- Carries drive between a small bevel gear and a belt pulley in a robot's wrist.
- Datum: the point where the two gear axes cross. Stay 8 mm clear of it.
- Gear: 7 mm bore with a 1 mm flat; hub face at 30 mm, set screw at 17 mm.
- Bearing 7 × 19 × 6 at 30–36 mm, pressed into its housing.
- Oil seal for a 9 mm shaft at 42–45 mm.
- Bearing 10 × 19 × 5 at 59–64 mm, free to slide in its housing.
- Pulley: 10 mm bore with a 1 mm flat, at 65.5–76.5 mm. An M4 screw and washer hold it from outside.
- The shaft goes in from the pulley side.
- 3,320 rpm, 1.1 N m peak.
- Two per robot, 600 a year.

Because it enters from the pulley side, every diameter from the larger bearing on must step down toward the gear: 10.01 mm journal, 9 mm seal track, 6.98 mm end. The flat on the small end then passes the seal lip without touching it. A 20° cone at each step eases ring and lip on.

The larger bearing is pressed against a 12.7 mm collar. The smaller one sits tight in its housing, so the shaft slides into it. The collar's other side stops the pulley. The shaft ends 0.5 mm inside the pulley's face, so the washer clamps the pulley and not the shaft.

C45 turns well, and its seal track can be induction-hardened before grinding with the journals. At the flatted end, taken as 6 mm round, 1.1 N m gives about 26 MPa in torsion.

The part in build123d (millimetres):

```python
"""Cross shaft. z = 0 is its pulley end, 76 mm from the point where the gear axes cross; z runs toward that point."""

import math
from typing import NamedTuple
from build123d import *

LEAD = 0.5  # lead-in chamfer, and the break of a cut edge that a hand meets
TIGHT = 0.01  # the interference of a bearing ring
EASE = 0.02  # the play of a bearing ring that slides into place
RAMP = 20  # degrees: the lead-in of a journal or of a lip seal's track
PITCH = {3: 0.5, 4: 0.7, 5: 0.8, 6: 1, 8: 1.25, 10: 1.5, 12: 1.75, 16: 2, 20: 2.5}
TAP_DRILL = {3: 2.5, 4: 3.3, 5: 4.2, 6: 5, 8: 6.8, 10: 8.5, 12: 10.2, 16: 14, 20: 17.5}


class Bolts(NamedTuple):
    """A set of screws. Its plane is the face that they go into, with the normal toward their heads."""

    spots: list
    size: int
    length: float
    grip: float  # from that face to the underside of the heads
    sunk: float = 0  # depth of the counterbore over the heads
    standard: str = "ISO4762"

    @property
    def thread(self):
        return math.ceil(self.length - self.grip + 2 * PITCH[self.size])

    @property
    def drill(self):
        return math.ceil(self.thread + 2 * PITCH[self.size])


class Bearing(NamedTuple):
    bore: float
    outside: float
    width: float

    @property
    def shoulder(self):
        return round(self.bore + 0.3 * (self.outside - self.bore), 1)

    @property
    def journal(self):
        return round(self.bore + TIGHT, 2)

    @property
    def housing(self):
        return round(self.outside - TIGHT, 2)

    @property
    def sliding_journal(self):
        return round(self.bore - EASE, 2)

    @property
    def sliding_housing(self):
        return round(self.outside + EASE, 2)


B607 = Bearing(7, 19, 6)
B6800 = Bearing(10, 19, 5)
SMALL_SEAL = (9, 16, 3)


class Mitre(NamedTuple):
    """Mitre gear with its apex at the origin and its hub toward +z."""

    module: float
    teeth: int
    face: float
    hub: float
    mounting: float
    screw: float  # where its set screw bears on the flat
    bore: float
    bearing: Bearing  # whose inner ring takes its thrust


SMALL_MITRE = Mitre(1.25, 20, 5.5, 18, 30, 17, B607.bore, B607)
FLAT = 1  # depth of the flat that drives a gear or pulley


class Turned(NamedTuple):
    """A round piece along z from 0: (diameter, up to z) of each step outside, and of each step of its bore."""

    outside: list
    inside: list = []
    tips: tuple = (LEAD, LEAD)  # chamfers of its two ends
    mouths: tuple = (LEAD, LEAD)  # and of its bore's
    ramps: tuple = ()  # diameters that run down to the next step in a lead-in cone

    @property
    def length(self):
        return self.outside[-1][1]


STEM_RAMPS = (B6800.journal, SMALL_SEAL[0])
WRIST_PULLEY_BORE = 10
PULLEY_PINCH = 0.5
CROSS_SHAFT = Turned([(WRIST_PULLEY_BORE - EASE, 10.5), (B6800.shoulder, 12), (B6800.journal, 19), (SMALL_SEAL[0], 39.5), (B607.sliding_journal, 66)], ramps=STEM_RAMPS)
BELT_WASHER = (4.3, 30, 1.25)  # the wrist pulleys' outer flange, which comes off to change the belt
PULLEY_BOLT = Bolts([(0, 0)], 4, 8, BELT_WASHER[2] + PULLEY_PINCH, standard="ISO7380")
SINK = (Align.CENTER, Align.CENTER, Align.MAX)
CUT = Mode.SUBTRACT


def revolved(outline, plane=Plane.XY, mode=Mode.ADD):
    """Revolves an outline of (radius, height) about the plane's normal."""
    with BuildSketch(Plane(plane.origin, plane.x_dir, -plane.y_dir)) as half:
        with BuildLine():
            Polyline(*outline, close=True)
        make_face()
    return revolve(half.sketch, Axis(plane.origin, plane.z_dir), mode=mode)


def slab(size, corner, z0, z1, plane=Plane.XY, at=(0, 0), taper=0, mode=Mode.ADD):
    """A rectangle with round corners, extruded from z0 to z1 along the plane's normal."""
    with BuildSketch(plane.offset(z0)) as outline:
        with Locations(at):
            RectangleRounded(*size, corner) if corner else Rectangle(*size)
    return extrude(outline.sketch, abs(z1 - z0), dir=plane.z_dir * math.copysign(1, z1 - z0), taper=taper, mode=mode)


def on(plane, spots):
    return [plane.location * Pos(x, y) for x, y in spots]


def holes(plane, spots, *steps):
    """Stepped holes of (diameter, depth) under the plane."""
    with Locations(*on(plane, spots)):
        for diameter, depth in steps:
            Cylinder(diameter / 2, depth, align=SINK, mode=CUT)


def tapped(bolts, plane):
    holes(plane, bolts.spots, (bolts.size, bolts.thread), (TAP_DRILL[bolts.size], bolts.drill))


def flat(diameter, z0, z1, mode=CUT):
    """Takes a flat off a shaft on its +x side, or adds it to a bore."""
    slab((FLAT + 0.5, 2 * math.sqrt(FLAT * diameter) + 0.5), 0, z0, z1, at=(diameter / 2 - FLAT + (FLAT + 0.5) / 2, 0), mode=mode)


def contour(steps, length, side, ends, ramps=()):
    """(radius, z) along the outside (side 1) or the bore (side -1) of a round piece, with its edges chamfered."""
    points, start = [], 0
    for k, (diameter, end) in enumerate(steps):
        r = diameter / 2
        before = steps[k - 1][0] / 2 if k else r - side * 9
        after = steps[k + 1][0] / 2 if k + 1 < len(steps) else r - side * 9 * (end == length)
        leads = (LEAD if k else ends[0], ends[1] if end == length else LEAD)
        first, last = (min(lead, side * (r - other) / 3) for lead, other in zip(leads, (before, after)))
        points += [(r - side * first, start), (r, start + first)] if first > 0.3 else [(r, start)]
        if diameter in ramps:
            points += [(r, end - (r - after) / math.tan(math.radians(RAMP)))]
        else:
            points += [(r, end - last), (r - side * last, end)] if last > 0.3 else [(r, end)]
        start = end
    return points


def turned(piece):
    bore = contour(piece.inside, piece.length, -1, piece.mouths)
    solid_from = piece.inside[-1][1] if piece.inside else 0
    core = [(0, solid_from), (0, piece.length)] if solid_from < piece.length else []
    revolved(contour(piece.outside, piece.length, 1, piece.tips, piece.ramps) + (bore + core)[::-1])


def flipped(plane):
    """The same face seen from the other side: x stays, y turns round."""
    return Plane(plane.origin, plane.x_dir, -plane.z_dir)


STEM_FLAT = 20
PULLEY_END = flipped(Plane.XY)

with BuildPart() as part:
    turned(CROSS_SHAFT)
    flat(WRIST_PULLEY_BORE, 0, CROSS_SHAFT.outside[0][1])
    flat(SMALL_MITRE.bore, CROSS_SHAFT.length - STEM_FLAT, CROSS_SHAFT.length)
    tapped(PULLEY_BOLT, PULLEY_END)

result = part.part
```
